Each robot has two round, lit eyes, and we want one lens to fit both: 100,000 a year.

The lens sits in an 18.4 mm hole through a 2.0 mm face plate and should finish flush with it. The plate is curved to an 80 mm radius about an upright axis, and the eye's axis lies 21.5 mm to one side of the curve's middle, so the surface slopes there. Behind the plate a collar surrounds the eye, 9.9 mm inside radius and 11.1 mm outside, with a 2.6 mm slot on the side away from the robot's middle and a 108° opening on the side toward it. A reflector presses on the back of the lens, 3.1 mm below the plate's outer surface. A white 5 mm lamp shines through from behind.

Children will poke it and drop the toy. It must not fall out or break into sharp pieces.

Poking and drops rule out brittle clear plastics, so the lens is moulded in polycarbonate.

At 21.5 mm from the middle of an 80 mm curve the surface slopes by about 16°. A lens turned in its hole would stand proud on one side. A 2.4 mm key on the flange enters the collar's slot and fixes the angle. The curve is the same above and below the eye line, so the lens fits the other eye when turned half round.

The body is 18.2 mm across and follows the face's curve. Behind the plate it widens to a 19.6 mm flange about 1 mm thick. That is 0.6 mm more than the hole on each side, so the lens cannot come out forwards, and the reflector stops it going back.

The back is hollowed to 15.8 mm across. This leaves a 1.4 mm front and a 1.2 mm side wall, even enough to mould clear without sink marks.

The model, in CadQuery:

```python
"""Eye lens, as it sits in the left eye. Its front faces -y; on the eye's axis the plate's outer surface is at y = -106.1."""

import cadquery as cq

PLAY = 0.2
EYE_X = 21.5
FACE_Y, FACE_R, FACE_T = -109.3, 80.0, 2.0
LENS_D = 18.2
LENS_FLANGE_D = 19.6
COLLAR_WALL = 1.2
KEY_W = 2.4
FACE_BOARD_Y = -95.0

COLLAR_R = (LENS_FLANGE_D + PLAY) / 2
LENS_BACK = 0.2 + FACE_T + 1.1  # lens and reflector have x = 0 and z = 0 on the left eye's axis


def face_layer(front, back):
    """What lies between two depths behind the curved face."""
    return (
        cq.Workplane("XY", origin=(-EYE_X, FACE_Y + FACE_R, 0))
        .circle(FACE_R - front)
        .circle(FACE_R - back)
        .extrude(25, both=True)
    )


def eye_disc(d):
    """A round bar on the eye's axis, through the curved face."""
    return (
        cq.Workplane("XZ", origin=(0, FACE_BOARD_Y, 0))
        .circle(d / 2)
        .extrude(FACE_BOARD_Y - FACE_Y + 1)
    )


def key_bar(wide, reach):
    """On the outer side of the left eye."""
    inner = LENS_D / 2 - 0.6
    return (
        cq.Workplane("XZ", origin=(0, FACE_BOARD_Y, 0))
        .center((inner + reach) / 2, 0)
        .rect(reach - inner, wide)
        .extrude(FACE_BOARD_Y - FACE_Y)
    )


plate = eye_disc(LENS_D).intersect(face_layer(0.2, LENS_BACK))

# The flange has the tab that lies in the collar's slot.
flange = (
    eye_disc(LENS_FLANGE_D)
    .union(key_bar(KEY_W, COLLAR_R + COLLAR_WALL))
    .intersect(face_layer(0.25 + FACE_T, LENS_BACK))
)

hollow = eye_disc(LENS_D - 2.4).intersect(face_layer(1.6, LENS_BACK + 1))

result = plate.union(flange).cut(hollow)
```
